A rider turns this knob behind the head, with gloves on, to tighten or loosen a helmet's band. Heights are from the dial cover's face, angles anticlockwise as seen from behind. A fixed ring, 30 mm in diameter and 3 mm high, with ratchet teeth inside that reach in to 12.7 mm radius, surrounds a pinion whose collar ends at 3.1 mm; the post in the middle is 5.4 mm high, tapers to 5.6 mm in diameter at its top, and takes a 9 mm washer and a screw. The pinion has driving faces at 0° and 30°, from 7.3 to 12 mm radius and from 0.1 to 2.7 mm in height, repeated half a turn on; turning it anticlockwise loosens the band. Its two pawls are straight strips at the same height, with their outer faces 9.5 mm from the axis and their tips at 135° and 315°; before loosening begins, the knob must press the tips in by at least 1 mm. The band asks for 180 N·mm. Sun, rain, -20 to +50 °C; 60,000 a year.

ASA keeps its colour and toughness in sunlight, and moulds cleanly in a straight pull with all inner features in the core. Straight walls would drag on that core as it draws out, so the hollow, the pins and the bore each have 0.5° of draft, the hollow and the bore widening towards the head and the pins thinning to their tips, which alters their diameters by only about 0.05 mm.

At 35 mm diameter the rim needs 180 / 17.5 = 10 N from the fingers. It is 9 mm high, with 20 shallow flutes for grip. A dish 4 mm deep in the outer face takes the washer and screw.

The hollow underneath is 30.4 mm wide and clears the ring by 0.2 mm. Two 3 mm pins at 10.8 mm radius do the driving. Each fills 16° of the 30° between the pinion's faces, so the knob turns 14° freely before it loosens.

Two 2 mm cam pins use that free turn. At 11.5 mm radius and 113°, they just clear the pawls; at 127° they have pushed 1.3 mm into the pawls' line, and the tips, further out, move more than that.

CAD program (OpenSCAD, mm):

```openscad
/*
Knob. Its cams draw the pawls in during the free play; its dogs drive the lugs.

z = 0 is the axis about which the band's racks curve; the dial cover's face is at z = FLOOR (95.6), and z points away from the head.
*/

$fn = 96;

RACK_R = 92;
BAND_T = 1.5;
PLAY = 0.2;
WALL = 1.8;
CHANNEL = BAND_T + 1.5 * PLAY; // half its depth
FLOOR = RACK_R + CHANNEL + WALL;
RING_D = 30;
RING_H = 3;
// pins under the knob: diameter, radius, angle
DOG = [3, 10.8, 8];
CAM = [2, 11.5, 113];
KNOB_D = 35;
KNOB_T = 2;
KNOB_RIM = 4;
FLUTES = 20;
POST_D = 5.8;
DRAFT = 1;

under = FLOOR + RING_H + PLAY;
fillet_r = 0.8;
flute_h = 14;
eps = 0.01;

// cone from z0 to z1 with radius r at z = 0; a positive draft narrows it upwards
module drafted(r, z0, z1, draft) {
    translate([0, 0, z0])
        cylinder(h = z1 - z0, r1 = r - z0 * tan(draft), r2 = r - z1 * tan(draft));
}

module blank() {
    h = RING_H + KNOB_T + KNOB_RIM;
    z = h - fillet_r;
    x = KNOB_D / 2 - z * tan(DRAFT) - fillet_r / cos(DRAFT);
    steps = 24;
    arc = [
        for (i = [0 : steps])
            let (a = DRAFT + (90 - DRAFT) * i / steps)
            [x + fillet_r * cos(a), z + fillet_r * sin(a)]
    ];
    translate([0, 0, FLOOR + PLAY])
        rotate_extrude()
            polygon(concat([[0, 0], [KNOB_D / 2, 0]], arc, [[0, h]]));
}

module flutes() {
    for (i = [0 : FLUTES - 1])
        rotate([0, 0, (180 + 360 * i) / FLUTES])
            translate([KNOB_D / 2 + 1.3, 0, under - flute_h / 2])
                cylinder(h = flute_h, r1 = 1.8, r2 = 2.1);
}

// the dish in which the screw lies
module dish() {
    translate([0, 0, under + KNOB_T])
        drafted(RING_D / 2 - 0.2, 0, KNOB_RIM + eps, -2 * DRAFT);
}

// hollow, pins and bore have half the draft, so that the core draws out towards the head
module recess() {
    translate([0, 0, under])
        drafted(RING_D / 2 + PLAY, -RING_H - eps, 0, DRAFT / 2);
}

module pins(pin) {
    for (turn = [0, 180])
        rotate([0, 0, pin[2] + turn])
            translate([pin[1], 0, under])
                drafted(pin[0] / 2, 0.2 - RING_H, eps, -DRAFT / 2);
}

module bore() {
    translate([0, 0, under])
        drafted(POST_D / 2 + PLAY / 4, -eps, KNOB_T + KNOB_RIM, DRAFT / 2);
}

module knob() {
    difference() {
        blank();
        flutes();
        dish();
        recess();
        bore();
    }
    for (pin = [DOG, CAM])
        pins(pin);
}

knob();
```
